A robot's base has a cable opening that needs a removable lid, which also carries the connector. Measure from the opening's centre line and from the floor.

The opening is 152 mm wide and runs from height 28 to 150, in a flat face about 200 wide and 185 high. Four M5 screws at ±85, heights 20 and 158, hold the lid on a gasket. The connector housing needs a 112 × 35 cutout centred at height 84, and four M4 × 8 screws at ±65, ±16 from there, through its 4 mm flange. Inside hangs a battery tray, whose tapped lip takes two M4 screws, put in from outside at ±50, height 41. An M4 earth screw goes in from inside, 50 left of centre as seen from outside, at height 130. The plug is pushed and pulled by hand. Indoors, splashes. 300 a year.

This is a flat lid with holes, so it is laser-cut from mild steel sheet, with no bends and no tooling. Bare, it would rust under the splashes, so it is painted after tapping. The threads and a 12 mm spot round the earth hole on the inside are masked, since paint there could cut the lid off from earth.

The thickness comes from the threads. The connector screws go in from outside, and nobody can hold nuts behind them once the lid is on, so the sheet itself is tapped. At 4 mm an M4 thread has 5.7 turns; 2 mm would leave fewer than three. The same thickness keeps the lid stiff across the 152 mm opening while the plug is pushed in.

The outline is 188 × 158 mm with 6 mm corners. It overlaps the opening by 18 mm all round, which gives the gasket a full land with the M5 holes inside it. The tray's holes are plain, since its own lip takes the threads. The earth hole is tapped through.

CAD program (CadQuery, mm):

```python
"""Panel."""

import cadquery as cq


def grid(us, vs):
    return tuple((u, v) for u in us for v in vs)


CLEARANCE = {4: 4.5, 5: 5.5}
PANEL = (-94, 94, 10, 168)
PANEL_R = 6
PANEL_T = 4
PANEL_BOLTS = (5, grid((-85, 85), (20, 158)))
CONNECTOR_Z = 84
CONNECTOR_CUTOUT = (112, 35)
CONNECTOR_BOLTS = (4, grid((-65, 65), (CONNECTOR_Z - 16, CONNECTOR_Z + 16)))
TRAY_Z = 60
TRAY_BOLTS = (4, grid((-50, 50), (TRAY_Z - 19,)))
EARTH_BOLT = (4, ((-50, 130),))

u0, u1, v0, v1 = PANEL

panel = (
    cq.Workplane("XY")
    .moveTo((u0 + u1) / 2, (v0 + v1) / 2)
    .rect(u1 - u0, v1 - v0)
    .extrude(PANEL_T)
    .edges("|Z")
    .fillet(PANEL_R)
    .faces(">Z")
    .workplane(origin=(0, 0, 0))
    .moveTo(0, CONNECTOR_Z)
    .rect(*CONNECTOR_CUTOUT)
    .cutThruAll()
)

# The clearance holes of a screw pattern
for d, points in (PANEL_BOLTS, TRAY_BOLTS):
    panel = (
        panel.faces(">Z")
        .workplane(origin=(0, 0, 0))
        .pushPoints(points)
        .hole(CLEARANCE[d])
    )

# The threads of a screw pattern, through the panel
for d, points in (CONNECTOR_BOLTS, EARTH_BOLT):
    panel = (
        panel.faces(">Z")
        .workplane(origin=(0, 0, 0))
        .pushPoints(points)
        .hole(d)
    )

result = panel
```
